- Job: carry four oil lines through a valve stack and connect three screw-in valves and one switching valve to them.
- Stack faces: ISO 4401-03, opposed, M5 studs; O-rings 9.25 × 1.78 in one face.
- Broad side: ISO 4401-03 switching valve, ports B and T only; its M5 screws reach 10 mm in.
- Two relief valves: 3/4-16 UNF, 12.7 mm nose reaching 28 mm deep, side outlet 13.5 to 19 mm deep. One nose takes P, the other B; both outlets go to T.
- One needle valve: 7/8-14 UNF, 15.87 mm nose reaching 33 mm deep, side outlet 15.5 to 22 mm deep. Nose to P, outlet to pad B; pad T to T.
- These three stand only on the ends.
- Load: 315 bar in any passage; 40 L/min through either relief, adding at most 15 bar.
- Room: 90 mm between stack faces, 50 mm across.
- 500 a year, at low cost.

At 315 bar aluminium is out, and ductile iron drills faster than steel. With 500 a year I mill it from bar and gun drill the long holes. The deepest is 3.5 mm by 104 mm.

The bolt pattern spans 32.5 mm between centres. With 5.5 mm holes and 3.25 mm of iron outside them, the block is 44.5 mm across.

The reliefs share one end, so a single slanted 6 mm header drains both. Their feeds are straight 6 mm holes that start inside the cavity mouths and need no plugs. Smaller drillings run beside the B feed and the return to slow the oil. The needle cavity lies under the pad, where port B drops into it directly.

Twelve blind entries are bored for 4 or 6 mm expander plugs. The pad holes are tapped 16 mm deep, which leaves 6 mm beyond the screws.

The model, in build123d:

```python
"""Block."""

import math
from build123d import *

LENGTH, WIDTH, HEIGHT, EDGE_BREAK = 160.3, 79.4, 44.5, 0.3
NG6_BOLTS = [(0, 0), (40.5, -0.75), (40.5, 31.75), (0, 31)]  # ISO 4401-03, from bolt F1
NG6_PORTS = {"P": (21.5, 25.9), "A": (12.7, 15.5), "B": (30.2, 15.5), "T": (21.5, 5.1)}
NG6_MID_X, NG6_MID_Y = NG6_PORTS["P"][0], NG6_PORTS["A"][1]
PORT_D, BOLT_D = {"P": 7.5, "A": 6.3, "B": 6.3, "T": 6.3}, 5.5
RECESS_D, RECESS_DEPTH = 12.7, 1.4  # O-ring recesses of the rear ISO 4401-03 face
PAD_X, PAD_PORT_D = 49.2, {"B": 3, "T": 6}  # before pressure is put on, the pad takes a size 03 valve that opens B to T
SCREW_D = 5
PAD_CORE_D, PAD_TAP_DEPTH, PAD_DRILL_DEPTH = 4.2, 16, 19
STACK_BOLTS = [(LENGTH / 2 - NG6_MID_X + u, HEIGHT / 2 + NG6_MID_Y - v) for u, v in NG6_BOLTS]
STACK_PORTS = {n: (LENGTH / 2 - NG6_MID_X + u, HEIGHT / 2 + NG6_MID_Y - v) for n, (u, v) in NG6_PORTS.items()}
PAD_BOLTS = [(PAD_X - u, WIDTH / 2 - NG6_MID_Y + v) for u, v in NG6_BOLTS]
PAD_PORTS = {n: (PAD_X - u, WIDTH / 2 - NG6_MID_Y + v) for n, (u, v) in NG6_PORTS.items() if n in PAD_PORT_D}
UPPER_Z, LOWER_Z = 30.5, 16
P_RELIEF_Y, B_RELIEF_Y, NEEDLE_Y, B_LINK_Y = 14.5, 57.1, WIDTH / 2, 69.3
P_CROSS_X, B_CROSS_X, DRAIN_X = 104.2, 130.3, 144.5
MAIN_D, RETURN_D, CROSS_D, GALLERY_D = 6, 5.5, 5, 4
P_FEED_ANGLE, P_FEED_DROP, B_FEED_ANGLE, RETURN_ANGLE = 19, 3.8, -5, -8.5  # both feeds are drilled within their cavities' mouths
HEADER_ANGLE = math.atan2(UPPER_Z - LOWER_Z, B_RELIEF_Y - P_RELIEF_Y)  # through both side chambers
RETURN_Y, T_GALLERY_Y, PAD_GALLERY_Y = 36.4, 47.5, 66
BLEED_D, P_GALLERY_Z, PAD_GALLERY_Z = 3.5, 14.3, 30.2  # to and from the 2.3 needle, 3 mm from port A and the left bolts
OVERRUN = 3.5  # at a corner the first drilling runs so far past the second's axis
PLUG_D, PLUG_LENGTH, PLUG_SINK = {BLEED_D: 4, GALLERY_D: 4, CROSS_D: 6, RETURN_D: 6, MAIN_D: 6}, {4: 4, 6: 6.5}, 0.3
FRONT = (0, -1, 0)
REAR = (0, 1, 0)
LEFT = (-1, 0, 0)
RIGHT = (1, 0, 0)
TOP = (0, 0, 1)
PAD_T_X, PAD_T_Y = PAD_PORTS["T"]
(PORT_P_X, PORT_P_Z), (PORT_B_X, PORT_B_Z), (PORT_T_X, PORT_T_Z) = (STACK_PORTS[name] for name in "PBT")


def slant(x, y, z, angle, d):
    """A drilling from the right end to x, y, z, which rises toward its entry by the angle."""
    run, a = LENGTH - x, math.radians(angle)
    return (LENGTH, y, z + run * math.tan(a)), (math.cos(a), 0, math.sin(a)), d, run / math.cos(a)


PLUGGED = {  # entry, way out, diameter, depth
    "P cross": ((P_CROSS_X, 0, P_GALLERY_Z), FRONT, CROSS_D, NEEDLE_Y + OVERRUN),
    "B tapping": ((PORT_B_X, B_LINK_Y, HEIGHT), TOP, CROSS_D, HEIGHT - PORT_B_Z),
    "B link": ((LENGTH, B_LINK_Y, UPPER_Z), RIGHT, GALLERY_D, LENGTH - PORT_B_X),
    "B drop": ((B_CROSS_X, B_LINK_Y, HEIGHT), TOP, CROSS_D, HEIGHT - LOWER_Z + OVERRUN),
    "B cross": ((B_CROSS_X, 0, LOWER_Z), FRONT, CROSS_D, B_LINK_Y),
    "T header": ((DRAIN_X, WIDTH, UPPER_Z - (WIDTH - P_RELIEF_Y) * math.tan(HEADER_ANGLE)), (0, math.cos(HEADER_ANGLE), -math.sin(HEADER_ANGLE)),
                 MAIN_D, (WIDTH - P_RELIEF_Y) / math.cos(HEADER_ANGLE)),
    "T return": slant(PORT_T_X, RETURN_Y, PORT_T_Z, RETURN_ANGLE, RETURN_D),
    "drain drop": ((DRAIN_X, B_RELIEF_Y, HEIGHT), TOP, GALLERY_D, HEIGHT - LOWER_Z),
    "drain cross": ((DRAIN_X, 0, UPPER_Z), FRONT, GALLERY_D, B_RELIEF_Y + OVERRUN),
    "T gallery": ((LENGTH, T_GALLERY_Y, UPPER_Z), RIGHT, GALLERY_D, LENGTH - PORT_T_X + OVERRUN),
    "pad drain": ((PAD_T_X, WIDTH, PAD_GALLERY_Z), REAR, CROSS_D, WIDTH - PAD_T_Y),
    "pad gallery": ((0, PAD_GALLERY_Y, PAD_GALLERY_Z), LEFT, BLEED_D, PORT_T_X),
}
OPEN = {
    "P feed": slant(PORT_P_X - OVERRUN, P_RELIEF_Y, PORT_P_Z - P_FEED_DROP, P_FEED_ANGLE, MAIN_D),
    "B feed": slant(PORT_B_X, B_RELIEF_Y, PORT_B_Z, B_FEED_ANGLE, MAIN_D),
    "P gallery": ((0, NEEDLE_Y, P_GALLERY_Z), LEFT, BLEED_D, P_CROSS_X),
    "pad B": ((*PAD_PORTS["B"], HEIGHT), TOP, PAD_PORT_D["B"], HEIGHT - LOWER_Z),
    "pad T": ((*PAD_PORTS["T"], HEIGHT), TOP, PAD_PORT_D["T"], HEIGHT - PAD_GALLERY_Z + OVERRUN),
}


def plug_sink(way, d):
    """How far a plug lies under the face, along its drilling."""
    return PLUG_SINK + PLUG_D[d] / 2 * math.tan(math.acos(max(map(abs, way))))


C8_THREAD = 19.05
C8_CORE = 17.5
C8_NOSE = 12.7
C8_TAP_DEPTH = 13.5
C8_SIDE_DEPTH = 19
C8_DEPTH = 28
C10_THREAD = 22.23
C10_CORE = 20.4
C10_NOSE = 15.87
C10_TAP_DEPTH = 15.5
C10_SIDE_DEPTH = 22
C10_DEPTH = 33
C8_MOUTH, C10_MOUTH, MOUTH_ANGLE = 20.6, 24, 15
LEAD_ANGLE, LEAD_DEPTH, SUMP_DEPTH = 30, 2, 4


def taper(length, angle):
    """Change of diameter along a cone."""
    return 2 * length * math.tan(math.radians(angle))


def cavity(mouth, thread, core, nose, tap_depth, side_depth, depth):
    return [(nose, -depth - SUMP_DEPTH), (nose, -side_depth - LEAD_DEPTH), (nose + taper(LEAD_DEPTH, LEAD_ANGLE), -side_depth),
            (core, -side_depth), (core, -tap_depth), (thread, -tap_depth), (thread, (thread - mouth) / taper(1, MOUTH_ANGLE)), (mouth, 0)]


CAVITY_8 = cavity(C8_MOUTH, C8_THREAD, C8_CORE, C8_NOSE, C8_TAP_DEPTH, C8_SIDE_DEPTH, C8_DEPTH)
CAVITY_10 = cavity(C10_MOUTH, C10_THREAD, C10_CORE, C10_NOSE, C10_TAP_DEPTH, C10_SIDE_DEPTH, C10_DEPTH)
RELIEF_AXES = [(P_RELIEF_Y, UPPER_Z), (B_RELIEF_Y, LOWER_Z)]
RELIEF_TURNS = (120, 195)
NEEDLE_TURN = -70
RELIEFS = [Pos(LENGTH, y, z) * Rot(0, 90, 0) * Rot(0, 0, turn) for (y, z), turn in zip(RELIEF_AXES, RELIEF_TURNS)]
NEEDLE = Pos(0, NEEDLE_Y, LOWER_Z) * Rot(0, -90, 0) * Rot(0, 0, NEEDLE_TURN)
UP = (Align.CENTER, Align.CENTER, Align.MIN)


def section(outside, inside=None):
    """The half section of a turned piece, to revolve about z."""
    inside = inside or [(0, outside[0][1]), (0, outside[-1][1])]
    with BuildSketch(Plane.XZ) as sketch:
        Polygon(*[(d / 2, z) for d, z in outside + inside[::-1]], align=None)
    return sketch.sketch


with BuildPart() as block:
    Box(LENGTH, WIDTH, HEIGHT, align=Align.MIN)
    chamfer(block.edges(), EDGE_BREAK)
    for name, (x, z) in STACK_PORTS.items():
        with Locations(Plane((x, WIDTH, z), z_dir=REAR)):
            CounterBoreHole(PORT_D[name] / 2, RECESS_D / 2, RECESS_DEPTH)
    with Locations(*[Plane((x, 0, z), z_dir=FRONT) for x, z in STACK_BOLTS]):
        Hole(BOLT_D / 2)
    with Locations(*[(x, y, HEIGHT) for x, y in PAD_BOLTS]):
        CounterBoreHole(PAD_CORE_D / 2, SCREW_D / 2, PAD_TAP_DEPTH, PAD_DRILL_DEPTH)
    for entry, way, d, depth in [*PLUGGED.values(), *OPEN.values()]:
        with Locations(Plane(entry, z_dir=way).offset(-depth)):
            Cylinder(d / 2, depth + d, align=UP, mode=Mode.SUBTRACT)
    for entry, way, d, depth in PLUGGED.values():
        with Locations(Plane(entry, z_dir=way).offset(-plug_sink(way, d) - PLUG_LENGTH[PLUG_D[d]])):
            Cylinder(PLUG_D[d] / 2, depth, align=UP, mode=Mode.SUBTRACT)
    for place, steps in (RELIEFS[0], CAVITY_8), (RELIEFS[1], CAVITY_8), (NEEDLE, CAVITY_10):
        revolve(place * section(steps), Axis.Z.located(place), mode=Mode.SUBTRACT)

result = block.part
```
